Design the shaft of a servo motor with a belt pulley at its front. Positions are from the mounting face, backward positive.

The pulley has a 14 mm bore with a 5 mm keyway and is 34 long. It seats at -3 and is held by an M4 end screw and washer. It passes 8.4 N m at peak, and the belt pulls 380 N sideways at -23.5. A 17 mm bearing lies from 1 to 13 and a 15 mm one from 122 to 131; the rear one locates the shaft. A magnet sleeve with a 20 mm bore, glued on from behind, lies from 25 to 89. A brake hub, 12 mm with a flat 0.8 deep, follows from 133 to 165, then an encoder hub of 6 mm, 15 long, which the shaft passes by 1. 400 shafts a year.

Every neighbour slides on from one end or the other, so the diameters fall both ways from a 22 mm collar between 13 and 25. The collar stops the front bearing on one side and the magnets on the other. I turn the shaft from C45 and grind its seats.

The bearing seats are 0.01 over size for a light press fit. The magnet seat is 19.96, which leaves a film for glue, and its rear shoulder at 122 stops the rear bearing.

The 14 mm end is 30 long, 4 shorter than the pulley, so the end screw clamps the pulley against its shoulder and not the washer against the shaft. The belt bends it there with 380 N × 20.5 mm = 7.8 N m, or 29 MPa, which is low for C45. The 20 mm keyseat is 3 deep and stops 5 short of that shoulder, so the two notches don't add up.

CAD program (build123d, mm):

```python
"""Large motor shaft."""

import math
from types import SimpleNamespace as Sizes
from typing import NamedTuple
from build123d import *

PITCH = {3: 0.5, 4: 0.7, 5: 0.8, 6: 1.0}
LEAD_IN = 0.5
PILOT_PLAY = 0.04  # off the magnet seat's diameter, for glue
TIGHT = 0.01
DOWEL = Sizes(d=4, long=10, slot=5)  # of two dowels, the second meets a slot so long, which points at the first
SEAL = Sizes(cord=1, wide=1.3, deep=0.8, tip=0.7)  # O-rings and their grooves; tip: from a spigot's end
SPIGOT_HIGH = 3
SHOULDER = 3  # the shaft's shoulder stands so far before the flange
MOTOR_58 = Sizes(
    name="Small", square=58, corner=74, flange=6, pilot=40, circle=63, m=4, shaft=(9, 20), key=0, bore=46, tie=(24.5, 9.5), tie_m=3, ties=(85, 95), nut=(6, 2.5),
    stator=Sizes(to=69, flat=28.5, flute=4.2), shield=Sizes(to=92, flat=35, flute=3.2), rear=Sizes(to=170, flat=33, flute=3.5), cap=Sizes(to=186, d=55, lobe=28),
    front=("6001", 12, 28, 8), back=("6900", 10, 22, 6), core=14, iron=(20, 52), winding=7, rotor=26, connector=134,
    brake=Sizes(d=36, long=28, seat=8, circle=30, screw=30, torque=1.8, grams=170), torque=0.73, amps=1.4, grams=(330, 95))
MOTOR_82 = Sizes(
    name="Large", square=82, corner=108, flange=8, pilot=50, circle=95, m=6, shaft=(14, 30), key=5, bore=68, tie=(35.5, 16), tie_m=4, ties=(120, 100), nut=(8, 3.5),
    stator=Sizes(to=108, flat=42, flute=5.8), shield=Sizes(to=130, flat=50, flute=5.8), rear=Sizes(to=208, flat=48, flute=5.8), cap=Sizes(to=226, d=78, lobe=42),
    front=("6203", 17, 40, 12), back=("6002", 15, 32, 9), core=20, iron=(25, 89), winding=10, rotor=40, connector=176,
    brake=Sizes(d=56, long=32, seat=12, circle=48, screw=35, torque=5, grams=480), torque=2.8, amps=3.1, grams=(1350, 470))
FLANGE_SPIGOT = 5
FLOAT = 1.5  # room for the wave spring in front of the front bearing; the rear one locates the rotor
SHOULDER_STEP = 2  # in diameter: the stator's stop in its housing, and the magnet rotor's on its shaft
LEAD_HOLE = Sizes(d=3.2, pitch=4.2)  # five: thermistor, three phases, earth
BRAKE_PILOT = 2  # in the rear bearing's bore
BRAKE_FLAT = 0.8  # on the shaft, for the brake's hub
ENCODER = Sizes(d=26, long=20, shaft=6, reach=16, ears=30, ear=3, posts=24, hub=12, screw=4, turn=45, pilot=Sizes(d=23, bore=19, long=2))
KEY_LONG = 20
DOWN = (0, 0, -1)
FORE = (1, 0, 0)


class Holes(NamedTuple):
    """Like holes. at: their mouths; out: the way that they open; kind: drill, tap, port (an extruded hole, tapped), ream, seat (flat, H7), recess (flat),
    slot (a dowel's, milled H7 across), flute (drilled before the outline opens it) or edge (only the lead-in of a bore)."""

    kind: str
    at: list
    out: tuple
    d: float
    depth: float
    through: bool = False
    pitch: float = 0
    counterbore: tuple = ()
    countersink: float = 0
    past_reamer: float = 1  # the drill goes so much deeper
    along: tuple = ()  # the way that a slot runs

    @property
    def drill(self):
        return round(self.d - self.pitch, 2)

    @property
    def drill_depth(self):
        return self.depth + (0 if self.through else self.past_reamer if self.kind == "ream" else 3 * self.pitch)

    def outline(self):
        r, low = self.d / 2, -self.depth
        if self.counterbore:
            points = [(self.counterbore[0] / 2, 0), (self.counterbore[0] / 2, -self.counterbore[1]), (r, -self.counterbore[1])]
        elif self.countersink:
            points = [(self.countersink / 2, 0), (r, r - self.countersink / 2)]
        else:
            points = [(r, 0)]
        points.append((r, low))
        if self.through or self.kind in ("seat", "recess", "port"):
            return [*points, (0, low)]
        core = (self.d - 0.2 if self.kind == "ream" else self.drill) / 2
        if self.kind != "drill" and self.drill_depth > self.depth:
            points += [(core, low), (core, -self.drill_depth)]
        return [*points, (0, -self.drill_depth - (0 if self.d > 25 else core * math.tan(math.radians(31))))]


def tapped(at, out, m, depth, through=False, pitch=0):
    return Holes("tap", at, out, m, depth, through, pitch or PITCH[m])


def facing(point, out):
    return Plane(origin=point, z_dir=out).location


def turned(outline):
    """A round body about z, from its outline as (radius, z)."""
    with BuildPart() as body:
        with BuildSketch(Plane.XZ):
            with BuildLine():
                Polyline(*outline, close=True)
            make_face()
        revolve(axis=Axis.Z)
    return body.part


def with_holes(builder, *rows):
    """Cuts the holes, and keeps their list and the undrilled shape with the piece for the machinist."""
    undrilled = builder.part
    for row in rows:
        if row.kind == "slot":
            with BuildSketch(*[Plane(origin=point, x_dir=row.along, z_dir=row.out) for point in row.at]) as mouth:
                SlotOverall(DOWEL.slot, row.d)
            extrude(mouth.sketch, -row.depth, dir=row.out, mode=Mode.SUBTRACT)
        else:
            cutter = turned([(0, 0), *row.outline()])
            with Locations(*[facing(point, row.out) for point in row.at]):
                add(cutter, mode=Mode.SUBTRACT)
    builder.part.holes, builder.part.undrilled = rows, undrilled


def stepped(start, steps, edge=LEAD_IN):
    """The outline of a shaft from its steps (diameter, end), each with a lead-in toward its nearer end."""
    points, low = [(0, start)], start
    for k, (d, high) in enumerate(steps):
        before, after = steps[k - 1][0] if k else 0, steps[k + 1][0] if k + 1 < len(steps) else 0
        points += [(d / 2 - edge, low), (d / 2, low + edge)] if d - before > 3 * edge else [(d / 2, low)]
        points += [(d / 2, high - edge), (d / 2 - edge, high)] if d - after > 3 * edge else [(d / 2, high)]
        low = high
    return [*points, (0, low)]


def block(x0, x1, y0, y1, z0, z1, mode=Mode.ADD):
    with Locations(((x0 + x1) / 2, (y0 + y1) / 2, (z0 + z1) / 2)):
        Box(abs(x1 - x0), abs(y1 - y0), abs(z1 - z0), mode=mode)


def four(x, y, *z):
    return [(a * x, b * y, *z) for a in (-1, 1) for b in (-1, 1)]


def row_of(count, pitch, middle=0.0):
    return [middle + pitch * (k - (count - 1) / 2) for k in range(count)]


def keyseat(d, key, middle):
    with BuildSketch(Plane.YZ.offset(d / 2 - key / 2 - 0.5)) as floor:
        with Locations((0, middle)):
            SlotOverall(KEY_LONG, key, rotation=90)
    extrude(floor.sketch, key, dir=FORE, mode=Mode.SUBTRACT)


for motor in (MOTOR_58, MOTOR_82):
    motor.bolt = motor.circle / 2 * math.cos(math.radians(45))
    motor.front_end = motor.flange + FLANGE_SPIGOT
    motor.front_floor = motor.front_end - motor.front[3] - FLOAT
    motor.back_start = motor.stator.to - SPIGOT_HIGH
    motor.brake_start = motor.shield.to + SPIGOT_HIGH
    motor.brake_end = motor.brake_start + motor.brake.long
    motor.front_ties, motor.rear_ties = four(*motor.tie), four(*motor.tie[::-1])
    motor.front_tie_seat = motor.ties[0] - motor.nut[1]
    motor.rear_tie_seat = motor.shield.to + motor.ties[1] - motor.nut[1] - 2 * motor.tie_m - 1
    motor.back_floor = motor.brake_start - BRAKE_PILOT - motor.back[3]
    motor.front_bore = motor.bore - SHOULDER_STEP
    motor.lead_holes = [(-math.sqrt((motor.bore / 2 - LEAD_HOLE.d) ** 2 - y**2), y) for y in row_of(5, LEAD_HOLE.pitch)]
    motor.lock_z = sum(motor.iron) / 2
    motor.earths = [(4, side * (motor.bore / 2 - 6.5), motor.back_start) for side in (1, -1)]  # the connector's lead, and the stator's
    inset = SEAL.tip + SEAL.wide / 2
    motor.seals = {"flange": [(motor.front_bore, motor.front_end - inset)], "shield": [(motor.bore, motor.back_start + inset), (motor.bore, motor.brake_start - inset)],
                   "cap": [(motor.bore, motor.rear.to - SPIGOT_HIGH + inset)]}


def shaft_steps(motor):
    return [(motor.shaft[0], -SHOULDER), (motor.front[1] + TIGHT, motor.front_end), (motor.core + SHOULDER_STEP, motor.iron[0]), (motor.core - PILOT_PLAY, motor.back_floor),
            (motor.back[1] + TIGHT, motor.brake_start), (motor.brake.seat, motor.brake_end), (ENCODER.shaft, motor.brake_end + ENCODER.reach)]


motor = MOTOR_82

tip = -SHOULDER - motor.shaft[1]
with BuildPart() as part:
    add(turned(stepped(tip, shaft_steps(motor))))
    if motor.key:
        keyseat(motor.shaft[0], motor.key, tip + motor.shaft[1] / 2)
    block(motor.brake.seat / 2 - BRAKE_FLAT, motor.core, -motor.core, motor.core, motor.brake_start, motor.brake_end, Mode.SUBTRACT)
    with_holes(part, *([tapped([(0, 0, tip)], DOWN, 4, 11)] if motor.key else []))

result = part.part
```
